A quadcopter holds its height by an air pressure sensor on its circuit board. Wash from the rotors and light falling on the sensor both upset the reading, so a pad of open-cell foam, 8 x 7 x 2 mm, covers it. This part carries that pad.

Requirements, measured from the sensor's centre on the board's face:

- The sensor is 0.95 mm high, with its port in the lid. The pad must not touch it.
- Keep adhesive and material out of an area 4 x 3 mm round the centre.
- The pad has no adhesive of its own. It must stay on through vibration and hard landings.
- The board's edge lies 5.7 mm away, parallel to the long side of the pad.
- Air reaches the sensor through the pad only.
- Fitted by hand in one move; 100,000 a year.

The part has to stick to the board below and to the pad above, so double-sided foam tape does the whole job. Its foam must be closed-cell and black, or wash and light would reach the sensor through the ring's sides. It is die-cut and arrives on its liner.

The tape is 1.5 mm thick. That holds the pad 0.55 mm above the sensor's lid, so the port stays free and no glue comes near it.

The opening is 4.6 x 3.6 mm, which leaves 0.3 mm round the area to be kept clear for placing by hand. The outside is 10.6 x 9.6 mm, so the ring is 3 mm wide all round, enough to handle without stretching. The pad overlaps it by 1.7 mm on every side, which closes the way for air beside the foam. Toward the board's edge 0.9 mm remains. The corners are rounded, 1 mm outside and 0.5 mm inside.

The model, in build123d:

```python
"""Barometer ring. Sticks on both faces, and stands round the sensor, 0.55 higher than its lid, so that no glue comes near its port."""

from build123d import *

PAD_R = 2
BAROMETER_RING = (10.6, 9.6, 1.5)
BAROMETER_WELL = (4.6, 3.6)


def foam_pad(size, radius):
    with BuildPart() as pad:
        with BuildSketch():
            RectangleRounded(*size[:2], radius)
        extrude(amount=size[2])
    return pad.part


with BuildPart() as ring:
    add(foam_pad(BAROMETER_RING, PAD_R / 2))
    add(foam_pad((*BAROMETER_WELL, BAROMETER_RING[2]), PAD_R / 4), mode=Mode.SUBTRACT)

result = ring.part
```
